A welded floor stand for a robot arm needs a foot under each of its four legs, 1,200 a year. The leg is a 50 mm square steel tube, closed at its top, that is welded on all round; an M12 floor anchor with a 24 mm washer stands 50 mm from the leg's centre, square to one of its sides. When the arm brakes hard, that anchor pulls or the floor pushes with up to 2.5 kN, in a workshop with dust and water-based mist.

The anchor stands 25 mm outside the leg's face, so the foot is a short cantilever. I cut it from 12 mm S235 plate, 60 mm wide. When the anchor pulls, the stress at the leg's face is 2,500 × 25 / (60 × 12² / 6) = 43 MPa. The floor can push as far out as the plate's end, 60 mm from that face, and then it is 2,500 × 60 / (60 × 12² / 6) = 104 MPa. Both are less than half the 235 MPa yield, so it needs no rib.

The plate is 115 mm long. It stands out 5 mm past the leg on three sides, which gives the fillet weld a ledge. The 14 mm anchor hole leaves 1 mm all round for a hole drilled slightly off in concrete. A 12 mm hole under the middle of the leg lets air out of the closed tube during welding.

Laser cutting makes outline and both holes in one go. Tumbling takes off the burrs, and the foot is painted with the finished stand.

The part in build123d (millimetres):

```python
"""Stand foot."""

from typing import NamedTuple
from build123d import *

PITCHES = {3: 0.5, 4: 0.7, 5: 0.8, 6: 1, 8: 1.25, 10: 1.5, 12: 1.75, 16: 2}  # ISO metric coarse


def outline(corners):
    """A face through corners (u, v) or (u, v, radius)."""
    clockwise = sum(a[0] * b[1] - a[1] * b[0] for a, b in zip(corners, corners[1:] + corners[:1])) < 0
    with BuildSketch() as shape:
        Polygon(*[corner[:2] for corner in corners[:: -1 if clockwise else 1]], align=None)
        for u, v, *radius in corners:
            if radius:
                fillet(shape.vertices().sort_by_distance((u, v, 0))[0], radius[0])
    return shape.sketch


def oblong(u0, u1, v0, v1, radius=0):
    return outline([(u, v, radius)[: 3 if radius else 2] for u, v in ((u0, v0), (u1, v0), (u1, v1), (u0, v1))])


def spun(rows, plane=Plane.XY):
    """The solid that rows (r, z) or (r, z, radius) sweep about the plane's z."""
    with BuildPart() as body:
        revolve(Plane.XZ * outline(rows), axis=Axis.Z)
    return body.part.moved(plane.location)


def pitch_of(holes):
    return holes.pitch or PITCHES[holes.d]


def pilot_of(holes):
    """Diameter and depth of the hole that is drilled before a blind thread is tapped, or a hole is reamed."""
    if holes.kind == "ream":
        return holes.d - 0.2, holes.depth + 3
    return holes.d - pitch_of(holes), holes.depth + 3 * pitch_of(holes)


def slot_room(r, run, depth):
    with BuildPart() as room:
        with BuildSketch():
            SlotCenterPoint((run / 2, 0), (0, 0), 2 * r)
        extrude(amount=-depth)
    return room.part


def cut(*patterns):
    """Drills, bores or taps each pattern in the part that is being built. Threads are plain, at the major diameter."""
    for holes in patterns:
        r, depth = holes.d / 2, holes.depth
        rows = [(r + holes.lead[0], 0), (r, -holes.lead[1])] if holes.kind == "seat" else [(r, 0)]
        rows.append((r, -depth))
        if holes.kind in ("tap", "ream"):
            core, depth = pilot_of(holes)
            rows += [(core / 2, -holes.depth), (core / 2, -depth)]
        tool = slot_room(r, holes.run, depth) if holes.kind == "slot" else spun([(0, 0), *rows, (0, -depth)])
        add([tool.moved(place.location) for place in holes.places], mode=Mode.SUBTRACT)


class Flat(NamedTuple):
    """A piece cut from sheet, lying on z = 0."""

    thickness: float
    extent: tuple  # x, y, corner radius
    holes: list = []  # diameter, and the centres
    slots: list = []  # windows and slots: x, y, corner radius
    drilled: tuple = ()  # what is tapped or reamed afterwards


STAND_TUBE = (50, 5, 6)
STAND_FOOT = (110, 12, 75)
ANCHOR_Y = STAND_FOOT[2] - STAND_TUBE[0] / 2  # from the middle of the leg
STAND_TAB = Flat(STAND_FOOT[1], (-STAND_TUBE[0] / 2 - 5, STAND_TUBE[0] / 2 + 5, -STAND_TUBE[0] / 2 - 5, STAND_FOOT[0] - STAND_TUBE[0] / 2, 3), [(14, [(0, ANCHOR_Y)]), (12, [(0, 0)])])


def window(u0, u1, v0, v1, radius):
    """An opening with round corners; a slot where they meet."""
    if min(u1 - u0, v1 - v0) > 2 * radius + 0.01:
        return oblong(u0, u1, v0, v1, radius)
    with BuildSketch() as slot:
        with Locations(((u0 + u1) / 2, (v0 + v1) / 2)):
            SlotOverall(max(u1 - u0, v1 - v0), 2 * radius, rotation=0 if u1 - u0 > v1 - v0 else 90)
    return slot.sketch


shape = STAND_TAB

with BuildPart() as piece:
    with BuildSketch():
        add(oblong(*shape.extent))
        for d, points in shape.holes:
            with Locations(*points):
                Circle(d / 2, mode=Mode.SUBTRACT)
        for slot in shape.slots:
            add(window(*slot), mode=Mode.SUBTRACT)
    extrude(amount=shape.thickness)
    cut(*shape.drilled)

result = piece.part
```
